A cleaning pad clips on a wheel that sucks air through it, and this piece stops air leaking in at the joint. It stays on the pad when the user pulls the pad off for washing.

- The pad has a flat-floored channel, from radius 50 to 53.75 mm.
- Clipped on, the wheel's rim stands 2 mm above that floor, with a flat land from radius 50.8 to 51.9 mm.
- Six openings 12 mm wide pierce the floor from radius 52.3 outward. They must be covered.
- The pressure difference is 2.8 kPa.
- The clips let go at about 60 N, so the seal should push back with less than half of that.
- Wet, and clipped on and off often.
- 100,000 a year.

A low closing force over a long joint asks for soft foam, not rubber. It must be closed-cell, such as EPDM foam, because open cells would soak up water and let air through. The shape is a flat ring, die cut from self-adhesive sheet, so it sticks to the channel's floor and comes off with the pad.

The sheet is 3 mm thick in a 2 mm gap, a squeeze of a third. Because only the 1.1 mm wide land presses into it, I estimate 18 N all round, to be tested. That also keeps the clips taut, so the pad doesn't rattle.

The ring is wider than the land needs, 100.4 mm inside and 107.5 mm outside, so that it covers the floor's openings too. The 0.2 mm at its inner edge lets it drop in without rucking up.

The model, in build123d:

```python
"""Ring gasket. It seals the pad to the wheel's rim, and covers the openings in the channel's floor."""

from build123d import *

WHEEL_R = 53.5
RING_PLAY = 0.25
FLANGE_R = 50
RING_BORE = WHEEL_R + RING_PLAY
RING_GASKET_T = 3
bore = 2 * FLANGE_R + 0.4
outside = 2 * RING_BORE
length = RING_GASKET_T
edge = 0.0

with BuildPart() as ring:
    with BuildSketch():
        Circle(outside / 2)
        Circle(bore / 2, mode=Mode.SUBTRACT)
    extrude(amount=length)
    if edge:
        chamfer(ring.edges().filter_by(GeomType.CIRCLE), edge)

result = ring.part
```
